A delta robot's base plate hangs under the roof beams of its cell on three M12 screws. This piece fills the gap at each screw.

- Above: a steel pad, 64 mm square, tapped M12 in its middle.
- Below: the upper face of the base plate, 20 mm lower, with a 13.5 mm hole on the same axis.
- The screw is clamped with about 25 kN.
- Robot weight and the drives' reaction together give up to 700 N at one screw, pulling or pushing, at every pick.
- The robot's elbows swing up close by, so stay within the pad's outline.
- It hangs above open food cartons; nothing may flake off.

Yearly need: 60.

The joint must never open under the reversing 700 N. The 25 kN clamping does that, provided this piece is stiff and its faces are parallel.

It is a plain ring, 44 mm across, 20 thick, with a 13.5 mm bore. After the 1 mm outer chamfers each end face has about 1,240 mm², so the clamping gives 20 MPa. That is low for 6061-T6 and for the aluminium plate it may sit on. The ring stays 10 mm inside the pad's edges, out of the elbows' way.

Turning suits a round piece and gives faces square to the bore. Anodising leaves no paint to flake over the cartons.

The part in CadQuery (millimetres):

```python
"""Hanger."""

import cadquery as cq

HEIGHT = 1900
BEAM_H = 70
PAD_T = 20
PAD_Z = HEIGHT - BEAM_H - PAD_T
SHOULDER_Z = 1690
BASE_RISE = 80
BASE_T = 20
BASE_Z = SHOULDER_Z + BASE_RISE
HANGER_D = 44
HANGER_L = PAD_Z - BASE_Z - BASE_T
CLEAR = {3: 3.4, 4: 4.5, 5: 5.5, 6: 6.6, 8: 9, 10: 11, 12: 13.5}

result = (
    cq.Workplane("XY")
    .circle(HANGER_D / 2)
    .extrude(HANGER_L)
    .edges("%CIRCLE")
    .chamfer(1)
    .faces(">Z")
    .workplane()
    .hole(CLEAR[12])
)
```
